Design the power button that passes a finger's push through a drone's roof to a switch on the board below. Heights count from the top of the switch's plunger, which is 3.5 mm across with a 0.2 mm chamfer round its top, moves 0.3 mm, needs 1.6 N and lifts itself again; centred over it, the roof has a hole 10.6 mm across with a flat 4.7 mm behind the centre, its outer face at about 8.7 mm and its inner face at 7.7 mm, both sloping 13° down to the rear. The button must not fall out, must never be pressed by the roof itself, and has to pass on 20 N from a hard thumb. 100,000 a year are needed, for use in dry air.

The button has to be held by the roof and carried by the switch. I let it sit on the plunger with a stem that has a socket 3.8 mm wide and 3 mm deep, chamfered at its mouth so it finds the plunger when it is set down.

The head is 10.2 mm across with a matching flat, 0.2 mm clear of the hole, and its top follows the roof's slope about half a millimetre proud, so a finger finds it. Two ears bring the width to 12.8 mm, so they cannot pass the hole. They hang 0.5 mm below the roof's inside, and that gap keeps a roof that sits low from holding the switch down.

I mould it in ABS. The head is a shell with 1 mm sides and a 1.1 mm top, and the stem is cored to lessen the sink over it. The stem's wall is still about 1.7 mm, though, and the core stops 1.9 mm under the top, so a shallow mark will show in the visible face; a matt spark-eroded texture on the mould there makes it hard to see. The plunger then bears on a ring of about 2 mm², and 20 N gives some 10 MPa there, which ABS carries.

The model, in build123d:

```python
"""Button. z counts from the drone's belly: the plunger's top is at z = 31.8, centred on x = 0, y = 26.8, and the rear is +y.
Round the button the roof's outer face lies PANEL_STEP under ROOF."""

import functools
import math
from build123d import *

WALL = 1.0
DRAFT = 1.0  # faces that show
CORE_DRAFT = 0.6  # hidden ribs, bosses and bores
PLAN = (-64.9, 22.4, 29.5, 21.6, 60, 62.3, 1.6)
ROOF = [(-66, 29, 14.2, 21), (-53, 36.8, 13.6, 31), (-40, 41.8, 13.3, 35.5), (-27, 44.6, 13.2, 38), (-14, 45.7, 13.4, 39), (-1, 45.2, 13.9, 38),
        (12, 43.8, 14.7, 35.5), (25, 41.5, 15.7, 33), (38, 38.5, 17, 32), (51, 35, 18.4, 37), (64, 31.2, 19.9, 48)]
TOP = 50  # above everything on the body
PANEL_STEP = 0.6
BUTTON_Y = 26.8
BUTTON_D = 10.2
BUTTON_FLAT = 4.5
BUTTON_SKIRT = 37.8
BUTTON_FLOAT = 0.5  # over its ears, so that the roof can never press the switch
BOARD_Z = 22
BOARD_T = 0.8
PLUNGER_D = 3.5
PLUNGER_H = 9
BOARD_TOP = BOARD_Z + BOARD_T


def rect(x0, x1, y0, y1, r=0):
    with BuildSketch() as sketch, Locations(((x0 + x1) / 2, (y0 + y1) / 2)):
        if r:
            RectangleRounded(abs(x1 - x0), abs(y1 - y0), r)
        else:
            Rectangle(abs(x1 - x0), abs(y1 - y0))
    return sketch.face()


def disc(d, x=0, y=0):
    with BuildSketch() as sketch, Locations((x, y)):
        Circle(d / 2)
    return sketch.face()


def prism(face, z0, z1, draft=0.0):
    """The sketch at z0, extruded to z1 and narrowing on the way."""
    face, height = face.moved(Location((0, 0, z0))), (0, 0, abs(z1 - z0))
    solid = Solid.extrude_taper(face, height, draft) if draft else Solid.extrude(face, height)
    return solid if z1 > z0 else solid.mirror(Plane.XY.offset(z0))


def pad(face, z0, z1, draft=0.0):
    add(prism(face, z0, z1, draft))


def pocket(face, z0, z1, draft=0.0):
    add(prism(face, z0, z1, draft), mode=Mode.SUBTRACT)


def peg(d, tip, root, draft=CORE_DRAFT):
    """A round peg, d across at its tip and wider toward its root."""
    length = abs(root - tip)
    return Solid.make_cone(d / 2, d / 2 + length * math.tan(math.radians(draft)), length, Plane((0, 0, tip), z_dir=(0, 0, root - tip)))


def cored(d, bottom, mouth):
    add(peg(d, bottom, mouth), mode=Mode.SUBTRACT)


def lead_in(d, mouth, way, size=0.3):
    """Chamfers the mouth of a bore that runs from there along way * z."""
    add(Solid.make_cone(d / 2 + size, d / 2 - size, 2 * size, Plane((0, 0, mouth), z_dir=(0, 0, way))), mode=Mode.SUBTRACT)


@functools.cache
def roof(depth=0.0):
    """All that lies this far or more under the crown and its two side facets."""
    sections, reach = [], PLAN[2] + 2
    for k, (y, z, crown, slope) in enumerate(ROOF):
        before, after = ROOF[max(k - 1, 0)], ROOF[min(k + 1, len(ROOF) - 1)]
        drop = depth * math.hypot(1, (after[1] - before[1]) / (after[0] - before[0]))
        z, crown = z - drop, crown - drop * math.tan(math.radians(slope / 2))
        half = [(reach, 0), (reach, z - (reach - crown) * math.tan(math.radians(slope))), (crown, z)]
        sections.append(Wire.make_polygon([(x, y, h) for x, h in half] + [(-x, y, h) for x, h in reversed(half)]))
    return Solid.make_loft(sections)


def button_plan(grow=0.0):
    with BuildSketch() as sketch:
        Circle(BUTTON_D / 2 + grow)
        split(bisect_by=Plane.XZ.offset(-BUTTON_FLAT - grow))
    return sketch.face()


@functools.cache
def make_button():
    socket = BOARD_TOP + PLUNGER_H
    with BuildPart() as part:
        with Locations((0, BUTTON_Y)):
            pad(button_plan(), BUTTON_SKIRT, TOP, DRAFT)
        add(roof(0.1), mode=Mode.INTERSECT)
        # two ears under the roof keep it in, and a hollow stem sits on the switch
        add(prism(rect(-BUTTON_D / 2 - 1.3, BUTTON_D / 2 + 1.3, BUTTON_Y - 1.5, BUTTON_Y + 1.5), BUTTON_SKIRT, TOP) & roof(PANEL_STEP + WALL + BUTTON_FLOAT))
        add(prism(button_plan(-WALL).moved(Location((0, BUTTON_Y))), BUTTON_SKIRT, TOP, DRAFT) & roof(1.2), mode=Mode.SUBTRACT)
        add(peg(PLUNGER_D + 0.3 + 2 * WALL, socket - 3, TOP).moved(Location((0, BUTTON_Y, 0))) & roof(0.6))
        with Locations((0, BUTTON_Y)):
            pocket(disc(PLUNGER_D + 0.3), socket - 3, socket)
            lead_in(PLUNGER_D + 0.3, socket - 3, 1)
            cored(PLUNGER_D - 1, BUTTON_SKIRT + 1.3, socket)
    return part.part


result = make_button()
```
